One shaft carries the motor's rotor, the pump's impeller and the fan. We need 20,000 a year. Distances run back from the face that the impeller's hub rests on.

- Hub: 14 mm bore, 14 mm long, ahead of 0; 5 × 5 × 10 mm key, then M10 washer and nut.
- Shaft seal, slinger and lip seal: all for 18 mm, between 0 and 40 mm.
- Bearings 6204 (20 mm bore): 41 to 55 and 182 to 196 mm.
- Rotor core: 25 mm bore, 76 to 166 mm, shrunk on from the front. The shaft must carry part of its magnetic flux.
- Rear lip seal, 18 mm: 198.5 to 205.5 mm.
- Fan: 14 mm D-shaped bore, flat 6 mm from the axis, 210 to 224 mm, held by a circlip.

It transmits 3.8 Nm at 2,800 rpm. The impeller and its spring pull forward with 500 N, which the front bearing takes. The front end stands in water up to 80 °C. A fitter must be able to hold the shaft from the fan end with a screwdriver.

Two demands pick the steel. The shaft stands in water and also carries the rotor's flux. 304 is not magnetic, so it is 430, although that resists rust less well.

The diameters rise from both ends to 26 mm, so every piece slides on from its own side. The rotor's seat is 25.03 mm, 0.03 mm over the core's bore, and ends at a shoulder at 166 mm. The step behind the front bearing passes the 500 N into it.

The hub's seat is 13 mm long, 1 mm shorter than the hub, so the nut clamps the hub and not the shaft's step. The keyway is 3 mm deep. Taking the rest as an 11 mm round, the torque gives 16 × 3,800 / (π × 11³) = 15 MPa.

The 18 mm lengths begin with 20° tapers that spare the seals' lips. The fan end has a flat, a circlip groove and a slot 1.6 mm wide for the screwdriver.

The shaft is turned and milled, then ground between centres.

CAD program (CadQuery, mm):

```python
"""Shaft. z runs back from its front end, and the face that the hub rests on is at z = 30.

The places in the constants count from a plane 41 ahead of the front end, where that face is at 71.
"""

from math import radians, tan
import cadquery as cq

HUB_X = 57
HUB_L = 14
HUB_BORE = 14
KEY_X = 64.5
KEY_W = 5
KEY_L = 10
KEY_SHAFT = 3
SEAL_D = 18
STATOR_X = 147
STACK_L = 90
ROTOR_SEAT = 25.03
BEARING_BORE = 20
BEARING_W = 14
FRONT_BEARING_X = 112
REAR_BEARING_X = 253
FAN_X = 281
FAN_HUB = 14
FAN_BORE = 14
FAN_FLAT = 6
NOSE_X, SHAFT_D = 41, 26
SHAFT_STEPS = [(10, HUB_X + 1), (HUB_BORE - 0.02, HUB_X + HUB_L), (SEAL_D, FRONT_BEARING_X - 1),
               (BEARING_BORE + 0.01, FRONT_BEARING_X + BEARING_W), (SHAFT_D, REAR_BEARING_X),
               (BEARING_BORE + 0.01, REAR_BEARING_X + BEARING_W + 1), (SEAL_D, FAN_X), (FAN_BORE, FAN_X + FAN_HUB + 4)]
SHAFT_GROOVES = [(7.7, HUB_X - 2, 3), (13.4, FAN_X + FAN_HUB, 1.1)]  # diameter, place, width: thread relief and DIN 471 groove
DRIVER_SLOT, DRIVER_DEPTH = 1.6, 2.5  # a screwdriver frees or holds the shaft from the fan end
EDGE, CENTRE_HOLE = 0.5, 4.5  # chamfer on turned pieces; depth of the shaft's centres
SHAFT_LEAD = (0.8, 2.2)


def ring(bore, outside, length, z=0):
    return cq.Workplane("XY", origin=(0, 0, z)).circle(outside / 2).circle(bore / 2).extrude(length)


def shaft_outline():
    """(r, z) from the nose to the fan end, each step chamfered."""
    ends = [0] + [x - NOSE_X for _, x in SHAFT_STEPS]
    radii = [0] + [d / 2 for d, _ in SHAFT_STEPS] + [0]
    outline = []
    for z, a, b in zip(ends, radii, radii[1:]):
        rise, run = SHAFT_LEAD if 2 * max(a, b) in (SEAL_D, SHAFT_D) else (EDGE, EDGE)
        outline += [(a, z), (b - rise, z), (b, z + run)] if b > a else [(a, z - run), (a - rise, z), (b, z)]
    return outline


def centre(z, direction):
    """The cone of a centre hole, from the end face at z into the shaft."""
    return cq.Workplane(obj=cq.Solid.makeCone(CENTRE_HOLE * tan(radians(30)), 0, CENTRE_HOLE,
                                              cq.Vector(0, 0, z), cq.Vector(0, 0, direction)))


tail = SHAFT_STEPS[-1][1] - NOSE_X
shaft = cq.Workplane("XZ").polyline(shaft_outline()).close().revolve(360, (0, 0, 0), (0, 1, 0))
shaft = shaft.cut(ring(ROTOR_SEAT, SHAFT_D + 1, STATOR_X + STACK_L - NOSE_X))  # the rotor's seat ends at a shoulder
shaft = shaft.cut(
    cq.Workplane("XY", origin=(0, 0, tail - DRIVER_DEPTH))
    .box(DRIVER_SLOT, SHAFT_D, DRIVER_DEPTH, centered=(True, True, False))
)
shaft = shaft.cut(centre(0, 1)).cut(centre(tail, -1))
for d, x, width in SHAFT_GROOVES:
    shaft = shaft.cut(ring(d, d + 4, width, x - NOSE_X))
shaft = shaft.cut(
    cq.Workplane("YZ", origin=(HUB_BORE / 2 - KEY_SHAFT, 0, KEY_X - NOSE_X))
    .slot2D(KEY_L, KEY_W, 90)
    .extrude(KEY_W)
)
shaft = shaft.cut(  # the flat that drives the fan
    cq.Workplane("XY", origin=(FAN_FLAT, 0, FAN_X - NOSE_X + 2))
    .box(5, FAN_BORE, 30, centered=(False, True, False))
)

result = shaft
```
